In a drone's outrunner motor this shaft joins the spinning bell to two bearings of 12 mm bore, which lie at 0 to 8 mm and 25 to 33 mm above the lower bearing's underside, with a spacer between their inner rings. The bell's boss, bored 11.97 mm, sits from 33 to 48 mm, and on top of it lies a propeller hub, 4 mm thick, with a 16.2 mm hole that must be centred. The propeller pulls upward with up to 255 N at 4,500 rpm, the motor's torque goes straight from bell to hub, the inner rings must be clamped against the boss from below, water gets in, and 6,000 are needed a year.

No torque passes through the shaft, so it needs no key or flat: it has to locate, and hold against 255 N of pull. A plain 12 mm journal runs through both bearings and is pressed into the boss with 0.03 mm of interference.

A head on top, 16.15 mm across, keeps the bell from lifting off and centres the hub in its 16.2 mm hole. It has to fit that closely: a head of 15.94 mm has 0.26 mm of play and lets the hub sit 0.13 mm off centre, and at 4,500 rpm every 100 g of propeller then pulls sideways with 2.9 N. At 16.15 mm the hub sits at most 0.025 mm off centre, and that pull falls to 0.6 N. The head is 3.5 mm high, so it stays below the hub's top face. The lower end is tapped M5, 11 mm deep, for a screw and washer that clamp rings and spacer against the boss. The shaft stops 0.3 mm inside the lower ring, so that the washer bears on the ring and not on the shaft.

I turn it from stainless 303, which cuts freely and stands the water: journal, thread and the head's rim in one chucking, so that the rim that centres the hub runs true with the journal, then the head's top.

The model, in CadQuery:

```python
"""Motor shaft, head up; the lower bearing's underside is at z = 29."""

import cadquery as cq

BELL_TOP = 77
BEARING_Z = (29, 54)
SHAFT_D = 12
SHAFT_HEAD = (16, 3.5)  # nominal: the hub's hole is 0.2 wider, and the head 0.15, to centre it


SHAFT_END, SHAFT_TAP = BEARING_Z[0] + 0.3, 11
SHAFT_PROFILE = [(SHAFT_D / 2 - 0.5, SHAFT_END), (SHAFT_D / 2, SHAFT_END + 0.8), (SHAFT_D / 2, BELL_TOP), (SHAFT_HEAD[0] / 2 + 0.075, BELL_TOP),
                 (SHAFT_HEAD[0] / 2 + 0.075, BELL_TOP + SHAFT_HEAD[1] - 0.5), (SHAFT_HEAD[0] / 2 - 0.425, BELL_TOP + SHAFT_HEAD[1])]


def make_motor_shaft():
    """Its head holds the bell down and centres the blade hub."""
    return (
        cq.Workplane("XZ")
        .polyline([(2.5, SHAFT_END), *SHAFT_PROFILE, (0, SHAFT_PROFILE[-1][1]), (0, SHAFT_END + SHAFT_TAP + 4.3), (2.1, SHAFT_END + SHAFT_TAP + 3),
                   (2.1, SHAFT_END + SHAFT_TAP), (2.5, SHAFT_END + SHAFT_TAP)])
        .close()
        .revolve(360, (0, 0), (0, 1))
    )


result = make_motor_shaft()
```
